We need the plate that ties one corner of a robot arm's cast base to its concrete pedestal. Take the arm's upright axis as datum, with x running out along the corner's diagonal.

The base stands on top of the plate. Two M24 bolts come down through its 30 mm flange at x = 422, y = ±60; with their washers they reach 26 mm below it. The base's corner ends at x = 463 and is 166 mm wide there. The concrete has three M20 anchor rods, at (490, ±122) and (518, 0), whose nuts must be reachable from above.

In a hard stop the arm tips with 45 kN m. If that falls on one diagonal, this corner is pulled up with 53 kN. It stands outdoors. 800 a year.

The bolts pull at x = 422 and the anchors hold from x = 490, so the plate works as a short lever. At the first two anchors the moment is 53 kN × 68 mm = 3.6 kN m. The section there is 330 mm wide less two 22 mm holes. At 30 mm thick it carries 84 MPa, well under S235's yield. A 20 mm plate would carry 189 MPa and would be too thin for the bolts' 26 mm of thread.

The M24 threads are cut straight into the plate, since no nut can be held underneath.

The outline reaches from x = 350 to 556. It is widest at the anchors and narrows toward both ends, where little is loaded. Corners have a 15 mm radius.

Plasma cutting suits 30 mm mild steel and needs no tooling. The holes are drilled afterwards, because the threads need a clean, square bore. Black paint keeps the weather off.

CAD program (CadQuery, mm):

```python
"""Foot plate."""

import cadquery as cq

CLEAR = {3: 3.4, 4: 4.5, 5: 5.5, 6: 6.6, 8: 9, 10: 11, 12: 13.5, 16: 17.5, 20: 22, 24: 25}

FOOT_T = 30
FOOT_OUTLINE = [(350, -120), (440, -165), (500, -165), (556, -70), (556, 70), (500, 165), (440, 165), (350, 120)]
ANCHORS, FOOT_BOLTS = [(490, -122), (518, 0), (490, 122)], [(422, -60), (422, 60)]

blank = cq.Workplane("XY").polyline(FOOT_OUTLINE).close().extrude(FOOT_T).edges("|Z").fillet(15)

result = (
    blank
    # base bolts
    .faces(">Z").workplane(origin=(0, 0, FOOT_T))
    .pushPoints(FOOT_BOLTS).hole(24)
    # anchors
    .faces(">Z").workplane(origin=(0, 0, FOOT_T))
    .pushPoints(ANCHORS).hole(CLEAR[20])
)
```
